The front casters of a towing vehicle hang on an arm that rocks ±4° about a lengthwise 20 mm pin, and this bracket holds both ends of the pin, 33 mm above the floor of a 4 mm steel channel that is 74 mm wide inside. Between the pin's ends sits a pivot block, 82 mm long over its bush flanges and reaching 21 mm below the pin; the arm passes 68 mm above the channel's floor, and a keeper plate for the pin needs M5 threads at the pin's rear end, 14 mm above the pin and 17 to each side. In a brake stop the casters, whose wheels then trail 30 mm behind the bracket's middle, push the pin up with 2 kN; screws can reach the bracket only from under the channel, at ±21 mm across and ±26 along from its middle, with two 6 mm locating pins on the centre line at ±22 along, and 30 are built each year.

Two cheeks and a floor make a U, and at 30 a year I bend that from one blank instead of welding or milling it. The sheet is S235, 6 mm thick, laser-cut, bent twice and zinc plated.

The cheeks stand 82.8 mm apart inside, which leaves the block 0.4 mm of play at each end. Bending never puts two holes in line well enough for a pin, so both 20 mm holes are drilled and reamed together afterwards. The four M6 holes begin 4 mm from the bends, which would pull them out of round, so they too are drilled and tapped after bending.

The load pulls the bracket off its seat. As the wheels trail by 30 mm, the rear cheek takes most of it: 2 kN x (44.4 + 30) / 88.8, or 1.7 kN, 18 mm outside the nearest screws. That makes 31 N m on a floor 62 mm wide and 6 thick, less two screw holes, or about 100 MPa, where S235 yields at 235. The 6 mm also give M6 threads for the screws from below, so no nuts are needed under the block.

The cheeks end 56 mm up, 12 below the arm, with rounded corners, which leaves room for the rocking.

The part in FreeCAD (millimetres):

```python
"""Pivot bracket."""

import FreeCAD as App
import Part
from FreeCAD import Vector

SIDES = (1, -1)


def corners(x, y, centre=(0, 0)):
    return [(centre[0] + a * x, centre[1] + b * y) for a in SIDES for b in SIDES]


def pair(x, y=0):
    return [(s * x, y) for s in SIDES]


FLOOR_Z = 24
PAN_T = 4
PAN_TOP = FLOOR_Z + PAN_T
LOCATOR_HOLE_D = 6.3
NOSE_FLOOR = PAN_TOP + PAN_T
PIVOT_Z = 65
BLOCK_L = 76
PIVOT_BUSH, PIVOT_FLANGE, PIVOT_PLAY = (20, 26, 20), (32, 3), 0.4
FORK_T, FORK_R, FORK_W, FORK_TOP, FORK_SCREWS, FORK_LOCATORS = 6, 8, 62, 88, corners(21, 26), [(0, s * 22) for s in SIDES]
FORK_HALF_L = BLOCK_L / 2 + PIVOT_FLANGE[1] + PIVOT_PLAY + FORK_T
KEEPER = (52, 16, 3)
KEEPER_FLAT = 6
KEEPER_SCREW_X = 17
KEEPER_Z = PIVOT_Z + KEEPER_FLAT + KEEPER[1] / 2


def rounded_block(width, half_l, bottom, top, radius):
    """Block centred on the Z axis, with its two bottom edges along X rounded."""
    block = Part.makeBox(width, 2 * half_l, top - bottom, Vector(-width / 2, -half_l, bottom))
    edges = [e for e in block.Edges
             if abs(e.CenterOfMass.z - bottom) < 0.01 and abs(e.CenterOfMass.x) < 0.01]
    return block.makeFillet(radius, edges)


tall = FORK_TOP - NOSE_FLOOR
outside = rounded_block(FORK_W, FORK_HALF_L, 0, tall, FORK_R + FORK_T)
inside = rounded_block(FORK_W + 2, FORK_HALF_L - FORK_T, FORK_T, tall + 1, FORK_R)
bracket = outside.cut(inside)

# top corners of the two arms
top_corners = [e for e in bracket.Edges
               if abs(e.CenterOfMass.z - tall) < 0.01 and abs(e.CenterOfMass.x) > FORK_W / 2 - 0.01]
bracket = bracket.makeFillet(4, top_corners)

holes = [Part.makeCylinder(PIVOT_BUSH[0] / 2, 2 * FORK_HALF_L + 2,
                           Vector(0, -FORK_HALF_L - 1, PIVOT_Z - NOSE_FLOOR), Vector(0, 1, 0))]
# the keeper screws go through the +Y arm only
for x, _ in pair(KEEPER_SCREW_X):
    holes.append(Part.makeCylinder(5 / 2, FORK_T + 2,
                                   Vector(x, FORK_HALF_L + 1, KEEPER_Z - NOSE_FLOOR), Vector(0, -1, 0)))
for x, y in FORK_SCREWS:
    holes.append(Part.makeCylinder(6 / 2, FORK_T + 2, Vector(x, y, -1)))
for x, y in FORK_LOCATORS:
    holes.append(Part.makeCylinder(LOCATOR_HOLE_D / 2, FORK_T + 2, Vector(x, y, -1)))

result = bracket.cut(holes)
Part.show(result)
```
